Design the driving worm of a 20:1 right-angle reducer, which takes its torque straight from a motor shaft of 11 × 23 mm with a 4 mm key. Positions run along the worm's axis from the wheel's middle: the motor's face is at −80, a 30 mm lip seal at −67.4 to −60.4, a 30 × 55 × 13 bearing at −54.5 to −41.5 and a 17 × 47 × 14 bearing at 36.5 to 50.5; the bronze wheel, 50 mm below, has 40 teeth of axial module 2, an 80 mm pitch circle, 85 mm outside diameter, a throat of 8 mm radius round the worm's axis, and 20° right-hand flanks. At 1,400 r/min the mesh loads the part with up to 1,825 N along its axis either way, 470 N sideways and 670 N away from the wheel, in oil; it is fitted from the motor end with the 30 mm bearing on it, 5 mm above its running axis and over the wheel, and is lowered into mesh before that bearing enters its seat, whose mouth is at −61, 20,000 times a year.

Forty teeth at 20:1 call for two starts, and the centres leave a 20 mm pitch diameter. The thread is 24 mm over its tips and 15.2 at its root.

- **Passing the wheel.** Lifted 5 mm, the worm has 55 − 42.5 = 12.5 mm of room below its axis; the tip takes 12. The rear collar, at 11 mm radius, passes too. It must also be past the wheel when the worm is lowered, 19.6 mm short of home: its near edge is then at 36 − 19.6 = 16.4, and √(16.4² + 39²) = 42.3 mm from the wheel's axis, where the throat reaches 42. Towards the throat's edges the gap falls to 0.1 mm, so the collar can't grow.
- **Material.** 31CrMoV9 bar is turned, threaded and nitrided for a hard skin against bronze. There is no quench to distort the thread. The journals are ground, with undercuts for the grinding wheel.
- **Motor socket.** It is 11 F7 and 22.5 mm deep, and starts at −76.5, so 19.5 mm of the motor shaft enters. A 15.4 mm relief behind it lets the slotting tool run out.
- **Thrust.** Shoulders at −41.5 and 36.5 bear on the two inner rings, one for each direction.
- **Seal track.** It is 0.1 mm under size, so the bearing passes without scoring it.

CAD program (build123d, mm):

```python
"""Worm shaft."""

from math import pi, radians, tan
from build123d import *

CENTRES = 50
DRAFT = 1.5
DRILL_POINT = 140
OUT_BEARING, IN_BEARING, REAR_BEARING = (40, 68, 15), (30, 55, 13), (17, 47, 14)  # 6008, 6006, 6303
IN_SEAL = (30, 47, 7)
LEAD_IN = 0.6
SEAL_ANGLE = 30
F7_BORE = 0.025
H11_SHAFT = -0.1
K6_SHAFT = 0.01
OUT_JOURNAL, IN_JOURNAL, REAR_JOURNAL = (bearing[0] + K6_SHAFT for bearing in (OUT_BEARING, IN_BEARING, REAR_BEARING))
IN_TRACK = IN_SEAL[0] + H11_SHAFT
TRACK_STEP = 0.5
IN_SHOULDER = -41.5
REAR_SHOULDER = 36.5
IN_STOP = IN_SHOULDER - IN_BEARING[2]
UNDERCUT_W, UNDERCUT_DEPTH, UNDERCUT_R, UNDERCUT_RAMP = 2, 0.2, 0.4, 0.75  # DIN 509 E run-out for the grinding wheel
STARTS, TEETH, MODULE, FLANK_ANGLE, BACKLASH = 2, 40, 2, 20, 0.16
LEAD, PITCH_R = STARTS * MODULE * pi, TEETH * MODULE / 2
WORM_R = CENTRES - PITCH_R
WORM_TIP, WORM_ROOT, THREAD_L, NECK_R = WORM_R + MODULE, WORM_R - 1.2 * MODULE, 32, 7.5
THREAD_FLOOR = LEAD / STARTS / 2 + BACKLASH - 2 * (WORM_R - WORM_ROOT) * tan(radians(FLANK_ANGLE))
WORM_START = -76.5
WORM_END = REAR_SHOULDER + REAR_BEARING[2]
WORM_NOSE = (1, 2.5)
SOCKET_D, SOCKET_DEPTH, SOCKET_KEY, SOCKET_OVER_KEY = 11, 22.5, 4, 12.8
SOCKET_DRILL, SOCKET_RELIEF_D, SOCKET_RELIEF_W = 10.5, 15.4, 3  # run-out for the slotting tool
IN_COLLAR_R, COLLAR_W, COLLAR_RAMP = 17.25, 2.5, 5
REAR_COLLAR_R, REAR_COLLAR_W = 11, 0.5  # small enough to be past the wheel before the input bearing enters its seat
CUT = Mode.SUBTRACT


def lean(depth, angle=DRAFT):
    return depth * tan(radians(angle))


def turned(*profile):
    """A solid about z through (radius, z) points; a third number rounds that corner."""
    with BuildPart() as part:
        with BuildSketch(Plane.XZ) as section:
            Polygon(*[p[:2] for p in profile], align=None)
            for r, z, blend in (p for p in profile if len(p) == 3):
                fillet(section.vertices().sort_by_distance((r, z, 0))[0], blend)
        revolve(axis=Axis.Z)
    return part.part


def boss(r, root, top, angle=DRAFT):
    """A drafted round along z, of radius r at its top."""
    return turned((0, root), (r + lean(abs(top - root), angle), root), (r, top), (0, top))


def drilled(d, depth):
    """A blind hole down from z = 0."""
    return turned((0, 1), (d / 2, 1), (d / 2, -depth), (0, -depth - lean(d / 2, 90 - DRILL_POINT / 2)))


def ease(size=LEAD_IN, angle=SEAL_ANGLE):
    """Length of a lead-in along its axis."""
    return size / tan(radians(angle))


def seat(d, mouth, floor, angle=SEAL_ANGLE):
    """A bore along z with a lead-in at its mouth."""
    way = 1 if floor > mouth else -1
    return turned((0, mouth - way), (d / 2 + LEAD_IN, mouth - way), (d / 2 + LEAD_IN, mouth), (d / 2, mouth + way * ease(angle=angle)), (d / 2, floor), (0, floor))


def undercut(r, shoulder, way):
    """From a shoulder onto the journal that lies that way."""
    floor, end = r - UNDERCUT_DEPTH, shoulder + way * UNDERCUT_W
    return [(floor, shoulder, UNDERCUT_R), (floor, end - way * UNDERCUT_RAMP), (r, end)]


def worm_middle():
    """The worm shaft's outside between its two collars."""
    half, ramp, back = THREAD_L / 2, WORM_TIP - NECK_R, REAR_SHOULDER - REAR_COLLAR_W
    return [(IN_COLLAR_R, IN_SHOULDER + COLLAR_W), (NECK_R, IN_SHOULDER + COLLAR_W + COLLAR_RAMP), (NECK_R, -half - ramp), (WORM_TIP, -half),
            (WORM_TIP, half), (NECK_R, half + ramp), (NECK_R, back - REAR_COLLAR_R + NECK_R), (REAR_COLLAR_R, back)]


front, track, rear, floor, over = IN_JOURNAL / 2, IN_TRACK / 2, REAR_JOURNAL / 2, WORM_START + SOCKET_DEPTH, WORM_TIP + 0.5
mouth = THREAD_FLOOR / 2 + lean(over - WORM_ROOT, FLANK_ANGLE)
with BuildPart() as turn:
    with BuildSketch(Plane.XZ):
        Polygon((WORM_ROOT, -THREAD_FLOOR / 2), (over, -mouth), (over, mouth), (WORM_ROOT, THREAD_FLOOR / 2), align=None)
    sweep(path=Edge.make_helix(LEAD, LEAD, WORM_R), is_frenet=True)
with BuildPart() as part:
    add(turned((0, WORM_START), (track - WORM_NOSE[0], WORM_START), (track, WORM_START + WORM_NOSE[1]), (track, IN_STOP - TRACK_STEP), (front, IN_STOP),
               *undercut(front, IN_SHOULDER, -1)[::-1], (IN_COLLAR_R, IN_SHOULDER), *worm_middle(),
               (REAR_COLLAR_R, REAR_SHOULDER), *undercut(rear, REAR_SHOULDER, 1), (rear, WORM_END - LEAD_IN), (rear - LEAD_IN, WORM_END), (0, WORM_END)))
    add([seat(SOCKET_D + F7_BORE, WORM_START, floor, 45), boss(SOCKET_RELIEF_D / 2, floor, floor + SOCKET_RELIEF_W, 0), Pos(Z=floor) * Rot(X=180) * drilled(SOCKET_DRILL, SOCKET_RELIEF_W + 1)], mode=CUT)
    with BuildSketch(Plane.XY.offset(WORM_START)):
        Rectangle(SOCKET_OVER_KEY - SOCKET_D / 2, SOCKET_KEY, align=(Align.MIN, Align.CENTER))
    extrude(amount=SOCKET_DEPTH, mode=CUT)
    for start in range(STARTS):
        for k in range(-2, 2):
            add(Pos(Z=k * LEAD) * Rot(Z=start * 360 / STARTS) * turn.part, mode=CUT)

result = part.part
```
